- Closes the drive end of a 53 kg servo motor, holds its front bearing and shaft seal, and mounts it on the machine.
- Datum: mounting face z = 0, motor toward +z, x and y from the shaft axis.
- Machine: 180 j6 pilot, 4 high; four M12 bolts on a 215 circle at 45°.
- Motor body: 190 square, joint face at z = 17.5, mouth 173 H7. M8 threads at (−86, 53), (53, 86), (86, −53), (−53, −86); 5 mm dowel at (86, 53).
- Bearing 40 x 90 x 23 from z = 14, clamped from behind by a ring with four M5 screws on a 106 circle. A shaft circlip ahead of it is fitted from the front.
- Seal 38 x 62 x 7 from z = 2.
- The winding starts at z = 48.5.
- Loads: 3.2 kN radial and 720 N axial at the bearing; 183.3 Nm.
- Washdown: IP67 at the joint to the motor body, IP65 at the shaft. 2,000 a year.

The flange must be stiff between bearing and bolts, yet light. I cast it in A356 in a permanent mould, treat it to T6 and machine the fits. A 7 mm web joins the rim to a 104 mm hub, with eight 5 mm ribs behind it.

Spigot and bearing seat are turned in one chucking, so the bearing runs true to the body. The spigot is 0.03 under its 173 mouth and carries an O-ring groove. The dowel's hole is 5.1, because the dowel only sets the angle.

The bearing seat is 89.97, a light press. The hub ends at z = 36.75, so the ring stands 0.25 proud and the clamp bears on it. Four bosses take the M5 threads.

The seal stops on a 2 mm lip with a 56 mm bore, through which the circlip goes in. The M8 heads sit in notches 8.5 deep, open to the side, so the mounting face stays clear.

The part in CadQuery (millimetres):

```python
"""Front flange."""

import math
import cadquery as cq

FRAME = 190
CROWN_R = 2000
TIE_LONG, TIE_SHORT = 86, 53
FRONT_TIES = [(-TIE_LONG, TIE_SHORT), (TIE_SHORT, TIE_LONG), (TIE_LONG, -TIE_SHORT), (-TIE_SHORT, -TIE_LONG)]
TIE_CLEAR = 9
FRONT_DOWEL = (TIE_LONG, TIE_SHORT)
DOWEL_IN = 7
DOWEL_DRILL = 4.8
DOWEL_FREE = 5.1
STOCK, CORE_DRAFT, BLEND, LEAD = 1.5, 2, 2, 0.5  # machining stock, draft of cores, cast fillet, lead-in chamfer
SPIGOT_L = 8
SPIGOT_PLAY = 0.03
GROOVE_W = 2.7
GROOVE_DEPTH = 1.5
GROOVE_AT = 4
TAP_DRILL = {3: 2.5, 4: 3.3, 5: 4.2, 6: 5, 8: 6.8, 12: 10.2}
FLANGE_T, FLANGE_CORNER_R, FLANGE_DRAFT = 17.5, 8, 1.5
PILOT_D, PILOT_H, PILOT_BORE = 180, 4, 166
PILOT_FLOOR = 2  # floor and seal lie behind the shaft's shoulder, so a hub of any size seats there and runs clear
MOUNT_PCD, MOUNT_D = 215, 14
NOTCH_W, NOTCH_DEPTH, NOTCH_FLARE = 15, 8.5, 1.5
FLANGE_WEB, FLANGE_HUB_D, FLANGE_POCKET_D = 9, 104, 161
RIB_T, FLANGE_RIBS, FLANGE_RIB_TOP = 5, 8, 22
SEAL_D = 62
SEAL_W = 7
SEAL_STOP_D = 56
SEAL_STOP_T = 2
SEAL_END = PILOT_FLOOR + SEAL_W
KEEPER_D = 120
KEEPER_BORE = 79
KEEPER_PCD = 106
KEEPER_BOSS_D = 13
KEEPER_SCREWS = 4
KEEPER_TAP = 12
KEEPER_DRILL = 15
FRONT_BEARING, FRONT_BEARING_X = (40, 90, 23), 14  # 6308
FRONT_BEARING_END, KEEPER_NIP = FRONT_BEARING_X + FRONT_BEARING[2], 0.25  # a ring that is 0.12 narrow still stands proud of the hub, so the keeper clamps it
FRONT_HUB_END = FRONT_BEARING_END - KEEPER_NIP
FRONT_BEARING_SEAT = FRONT_BEARING[1] - 0.03
FRONT_SEAT_D = 173


def tan(degrees):
    return math.tan(math.radians(degrees))


def polar(r, degrees):
    return r * math.cos(math.radians(degrees)), r * math.sin(math.radians(degrees))


def circle_of(pcd, count, start=45):
    return [polar(pcd / 2, start + 360 * k / count) for k in range(count)]


def crown(across, inset=0):
    """Distance of a crowned side from the axis."""
    return FRAME / 2 - CROWN_R + math.sqrt((CROWN_R - inset) ** 2 - across**2)


def turned(points):
    """A round piece about z from its half section through (r, z) or (r, z, corner radius)."""
    section = cq.Sketch().polygon([p[:2] for p in [*points, points[0]]])
    for a, b, radius in (p for p in points if len(p) == 3):
        section = section.vertices(cq.selectors.NearestToPointSelector((a, b, 0))).fillet(radius).reset()
    return cq.Workplane("XZ").placeSketch(section).revolve(360, (0, 0, 0), (0, 1, 0))


def spigot(d, root, tip, play=SPIGOT_PLAY):
    """Half section of a spigot from its root to its tip, with O-ring groove and lead-in."""
    r, way = (d - play) / 2, math.copysign(1, tip - root)
    near, far = (root + way * (GROOVE_AT + s * GROOVE_W / 2) for s in (-1, 1))
    floor = d / 2 - GROOVE_DEPTH
    return [(r, root), (r, near), (floor, near), (floor, far), (r, far), (r, tip - way * LEAD), (r - LEAD, tip)]


def blind_hole(d, depth, drill, drilled):
    """A tapped or reamed hole down from z = 0."""
    return turned([(0, 0), (d / 2, 0), (d / 2, -depth), (drill / 2, -depth), (drill / 2, -drilled), (0, -drilled - drill / 2 / tan(70))]).val()


def tapped(d, thread, drilled):
    return blind_hole(d, thread, TAP_DRILL[d], drilled)


def dowel_hole(d):
    return blind_hole(d, DOWEL_IN, DOWEL_DRILL, DOWEL_IN + LEAD)


def facing(z):
    """The workplane at height z, looking up."""
    return cq.Workplane("XY", origin=(0, 0, z))


def crowned_square(z, inset=0, corner=0):
    far = crown(crown(FRAME / 2, inset), inset)
    sides = [
        cq.Edge.makeThreePointArc(
            cq.Vector(*polar(far * math.sqrt(2), a - 45)),
            cq.Vector(*polar(FRAME / 2 - inset, a)),
            cq.Vector(*polar(far * math.sqrt(2), a + 45)),
        )
        for a in range(0, 360, 90)
    ]
    face = cq.Face.makeFromWires(cq.Wire.assembleEdges(sides))
    if corner:
        face = face.fillet2D(corner, face.Vertices())
    return face.outerWire().translate(cq.Vector(0, 0, z))


def rib(inner, outer, top, root):
    """A drafted radial rib along x, from its free edge at top to its root."""
    spread = abs(top - root) * tan(CORE_DRAFT)
    section = [(-RIB_T / 2, top), (RIB_T / 2, top), (RIB_T / 2 + spread, root), (-RIB_T / 2 - spread, root)]
    return cq.Workplane("YZ", origin=(inner, 0, 0)).polyline(section).close().extrude(outer - inner).val()


def inside_edges(part, within):
    """The sharp inside edges of a casting, up to a distance from its axis."""

    def hollow(edge):
        spot, faces = edge.positionAt(0.5), edge.ancestors(part, "Face").Faces()
        if math.hypot(spot.x, spot.y) >= within:
            return False
        a, b = faces[0].normalAt(spot), faces[-1].normalAt(spot)
        return math.degrees(a.getAngle(b)) > 20 and part.isInside(spot + (a - b).normalized() * 0.05)

    return [edge for edge in part.Edges() if hollow(edge)]


def flange_casting():
    """The front flange as it leaves the die, with its machining stock."""
    slope, back, face = tan(CORE_DRAFT), FLANGE_T + STOCK, -STOCK
    nose, rim, hub = -PILOT_H - STOCK, FLANGE_T + SPIGOT_L + STOCK, FRONT_HUB_END + STOCK
    pilot, seat, pocket, boss = PILOT_D / 2 + STOCK, FRONT_SEAT_D / 2 + STOCK, FLANGE_POCKET_D / 2, FLANGE_HUB_D / 2
    bore, eye = FRONT_BEARING[1] / 2 - STOCK, SEAL_STOP_D / 2 - STOCK
    floor = FRONT_BEARING_X + STOCK

    insets = [(z, (FLANGE_T - z) * tan(FLANGE_DRAFT)) for z in (face, back)]
    plate = cq.Solid.makeLoft([crowned_square(z, inset, FLANGE_CORNER_R - inset) for z, inset in insets], True)
    body = turned([(eye - 0.5, PILOT_FLOOR), (PILOT_BORE / 2 - 1, PILOT_FLOOR, 2), (PILOT_BORE / 2 + 0.5, nose), (pilot - 0.3, nose), (pilot, face, BLEND), (pilot + 2.5, face), (pilot + 2.5, back),
                   (seat + 0.5, back, BLEND), (seat, rim), (pocket, rim), (pocket - (rim - FLANGE_WEB) * slope, FLANGE_WEB, 4), (boss + (hub - FLANGE_WEB) * slope, FLANGE_WEB, 4), (boss, hub),
                   (bore, hub), (bore - (hub - floor) * slope, floor, 2), (eye, floor)])
    web = rib(boss - 2, pocket + 2, FLANGE_RIB_TOP, FLANGE_WEB - 1)
    ribs = cq.Workplane("XY").polarArray(0, 0, 360, FLANGE_RIBS).eachpoint(lambda loc: web.moved(loc), True)
    height = hub - FLANGE_WEB + 1
    cone = cq.Solid.makeCone(KEEPER_BOSS_D / 2 + height * slope, KEEPER_BOSS_D / 2, height)
    bosses = facing(FLANGE_WEB - 1).pushPoints(circle_of(KEEPER_PCD, KEEPER_SCREWS)).eachpoint(lambda loc: cone.moved(loc), True)

    casting = (
        cq.Workplane(obj=plate)
        .cut(cq.Workplane("XY").cylinder(4 * FLANGE_T, pocket + 3))
        .union(body)
        .union(ribs)
        .union(bosses)
    )
    return casting.newObject(inside_edges(casting.solids().val(), pocket + 1)).fillet(BLEND)


def screw_notch():
    """The notch for a front screw's head, open toward +x."""
    half, side = NOTCH_W / 2, crown(TIE_SHORT) - NOTCH_FLARE
    return (
        cq.Workplane("XY", origin=(0, -TIE_SHORT, 0))
        .moveTo(TIE_LONG, half)
        .lineTo(side, half)
        .lineTo(side + 3, half + 3)
        .lineTo(side + 3, -half - 3)
        .lineTo(side, -half)
        .lineTo(TIE_LONG, -half)
        .threePointArc((TIE_LONG - half, 0), (TIE_LONG, half))
        .close()
        .extrude(NOTCH_DEPTH)
        .val()
    )


pilot, seal, stop, bore, relief = PILOT_D / 2, SEAL_D / 2, SEAL_STOP_D / 2, FRONT_BEARING_SEAT / 2, KEEPER_BORE / 2
rim, web = FLANGE_T + SPIGOT_L, SEAL_END + SEAL_STOP_T

front = turned([(0, -PILOT_H), (pilot - 1, -PILOT_H), (pilot, 1 - PILOT_H), (pilot, 0), (FRAME, 0), (FRAME, -FLANGE_T), (0, -FLANGE_T)])
rear = turned([(FRAME, FLANGE_T), *spigot(FRONT_SEAT_D, FLANGE_T, rim), (KEEPER_D / 2 + 5, rim), (KEEPER_D / 2 + 5, FRONT_HUB_END), (0, FRONT_HUB_END), (0, 3 * FLANGE_T), (FRAME, 3 * FLANGE_T)])
seats = turned([(0, PILOT_FLOOR), (seal + LEAD, PILOT_FLOOR), (seal, PILOT_FLOOR + LEAD), (seal, SEAL_END), (stop, SEAL_END), (stop, web), (relief, web), (relief, FRONT_BEARING_X),
                (bore, FRONT_BEARING_X), (bore, FRONT_HUB_END - LEAD), (bore + LEAD, FRONT_HUB_END), (0, FRONT_HUB_END)])
notch, dowel, tap = screw_notch(), dowel_hole(DOWEL_FREE), tapped(5, KEEPER_TAP, KEEPER_DRILL)

flange = flange_casting().cut(front).cut(rear).cut(seats)
flange = (
    flange.copyWorkplane(facing(0))
    .polarArray(0, 0, 360, len(FRONT_TIES))
    .cutEach(lambda loc: notch.moved(loc), True)
)
flange = flange.copyWorkplane(facing(FLANGE_T)).pushPoints(FRONT_TIES).hole(TIE_CLEAR, FLANGE_T)
flange = flange.copyWorkplane(facing(FLANGE_T)).pushPoints(circle_of(MOUNT_PCD, 4)).hole(MOUNT_D, FLANGE_T)
flange = flange.copyWorkplane(facing(FLANGE_T)).pushPoints([FRONT_DOWEL]).cutEach(lambda loc: dowel.moved(loc), True)
flange = (
    flange.copyWorkplane(facing(FRONT_HUB_END))
    .pushPoints(circle_of(KEEPER_PCD, KEEPER_SCREWS))
    .cutEach(lambda loc: tap.moved(loc), True)
)

result = flange
```
